Pressing this button opens the lid of a robot vacuum cleaner. Datum: centre of its round recess, on the deck's surface; x to the robot's left, y rearward, z up.

The deck's opening is 35.8 mm across and its underside lies at z −2.3. The frame's recess below is 35.6 mm across, with its floor at −8.9. Toward −75° the recess has a bay under the deck, 8.6 mm wide, out to 19.6 mm from the centre. The carrying handle covers part of the circle: its edge is an arc of radius 42 centred at (−26.4, 35.7), and the handle must swing up freely.

The latch's lever waits at (8, −10), z −18. It lets go after about 2 mm and should get 3. A hole in the frame leads there, 4.2 mm at the recess floor and 4.07 mm at its lower end, z −14.1. The lever's spring pushes back; a finger gives about 5 N. The button must not fall out when the robot is turned over. It is seen beside the white deck. 100,000 a year.

What the handle leaves of the circle is the button: a 35 mm disc cut back to 0.6 mm from the handle's edge, about 19 mm at its widest. One thin tip is cut off straight.

It is a shell in PC-ABS, 2 mm on top with a 1.8 mm skirt, so the visible face has no thick spots to sink. The skirt ends at z −5.9. The recess floor is 3 mm lower and stops the stroke there, so a hard push lands on the frame and not on the latch.

A stem reaches down to the lever. It starts at 4.1 mm, and draft thins it enough to slide in the frame's hole, which guides the button. Its tip is rounded by 1.2 mm, because the lever turns under it. A solid stem would be twice as thick as the face it hangs from, and would leave a sink mark there. So it is a cross within the 4.1 mm circle, over its whole length; its ribs are 1.2 mm thick at the face, and draft thins them to 0.9 mm at the tip.

Two lugs, each 8 mm wide, project 1.8 mm under the deck, one into the bay toward −75° and one toward +25°. They keep the button in when the robot is upside down, and they set it flush: the stem lies between the two, so the lever presses both against the deck. The first lug alone wouldn't do that: the lever pushes up 6 mm inside the deck's edge there, and the play in hole and recess would let the button tilt by about 2°, so its far tip would stand about 1 mm proud. The frame's designer is asked for a second bay like the first, toward +25°: 8.6 mm wide, out to 19.6 mm from the centre and down to the recess floor. Without it the button doesn't go into the recess, so the frame must have it before either part's mould is made. All of it draws straight up and down, without slides.

CAD program (FreeCAD, mm):

```python
"""Release button, in the robot's coordinates: the datum, the recess's centre on the deck's surface, is at (123, -94, 72)."""

import math
import FreeCAD as App
import Part
from FreeCAD import Vector

DRAFT = 0.6
FAR = 200  # beyond the robot's outline
DECK_Z = 69.7
TOP_Z = 72
SEAM_Y = 32.5
HANDLE_OUT = (142.5, -108, 650, 42)
SIDE_BOW_R = 1100
CHANNEL_Z = 63.1
RELEASE, RELEASE_D, RELEASE_STEM, RELEASE_TRAVEL = (123, -94), 35, (131, -104), 3
ROCKER_AXIS = (-93, 52)
ROCKER_D = 4


def rect(x0, x1, y0, y1, z0, z1, slope=DRAFT):
    """A block from z0 to z1; it narrows on the way by the draft, or widens if it is negative."""
    wires = []
    for z in (z0, z1):
        d = abs(z - z0) * math.tan(math.radians(slope))
        wires.append(Part.makePolygon([
            Vector(x0 + d, y0 + d, z),
            Vector(x1 - d, y0 + d, z),
            Vector(x1 - d, y1 - d, z),
            Vector(x0 + d, y1 - d, z),
            Vector(x0 + d, y0 + d, z),
        ]))
    return Part.makeLoft(wires, True, True)


def disc(d, spot, z0, z1, slope=DRAFT):
    """A round from z0 to z1; it narrows on the way by the draft, or widens if it is negative."""
    height = abs(z1 - z0)
    end_r = d / 2 - height * math.tan(math.radians(slope))
    return Part.makeCone(d / 2, end_r, height, Vector(spot[0], spot[1], z0), Vector(0, 0, z1 - z0))


def bow(sizes, grow, z0, z1):
    """The handle's rounded corner, the only part of its plan that reaches the button."""
    half, front, front_r, corner = sizes
    # The corner's centre is where the front and side arcs, moved in by its radius, meet
    front_c = Vector(0, front + front_r, 0)
    side_c = Vector(half - SIDE_BOW_R, SEAM_Y, 0)
    r0, r1 = front_r - corner, SIDE_BOW_R - corner
    way = side_c - front_c
    dist = way.Length
    along = (r0 ** 2 - r1 ** 2 + dist ** 2) / (2 * dist)
    across = math.sqrt(r0 ** 2 - along ** 2)
    ux, uy = way.x / dist, way.y / dist
    centre = (front_c.x + ux * along - uy * across, front_c.y + uy * along + ux * across)
    return disc(2 * (corner + grow), centre, z0, z1, -DRAFT)


def release_lugs(z0, z1):
    """The stem lies between them, so the lever presses both against the deck."""
    lug = rect(RELEASE_D / 2 - 2, RELEASE_D / 2 + 1.8, -4, 4, z0, z1)
    lug = lug.cut(disc(RELEASE_D - 2, (0, 0), z0, z1, -DRAFT))
    return [lug.rotated(Vector(0, 0, 0), Vector(0, 0, 1), a).translated(Vector(*RELEASE, 0)) for a in (-75, 25)]


STEM_Z = ROCKER_AXIS[1] + ROCKER_D / 2

low, (x, y) = CHANNEL_Z + RELEASE_TRAVEL, RELEASE_STEM

part = disc(RELEASE_D, RELEASE, low, TOP_Z)
part = part.cut(bow(HANDLE_OUT, 0.6, low, TOP_Z))
part = part.cut(rect(0, RELEASE[0] - 16, -FAR, FAR, low, TOP_Z, -DRAFT))

recess = disc(RELEASE_D - 3.6, RELEASE, low, TOP_Z - 2)
recess = recess.cut(bow(HANDLE_OUT, 2.4, low, TOP_Z - 2))
part = part.cut(recess)

stem = disc(4.1, RELEASE_STEM, TOP_Z - 1, STEM_Z)
stem = stem.makeFillet(1.2, [e for e in stem.Edges if abs(e.CenterOfMass.z - STEM_Z) < 1e-3])
part = part.multiFuse(release_lugs(low, DECK_Z) + [stem]).removeSplitter()

quarters = disc(5, RELEASE_STEM, TOP_Z - 2, STEM_Z - 1, -DRAFT)
quarters = quarters.cut(rect(x - 0.6, x + 0.6, y - 10, y + 10, TOP_Z - 2, STEM_Z - 1))
quarters = quarters.cut(rect(x - 10, x + 10, y - 0.6, y + 0.6, TOP_Z - 2, STEM_Z - 1))
part = part.cut(quarters)  # leaves a cross, too thin to sink the face above it

result = part.removeSplitter()
Part.show(result)
```
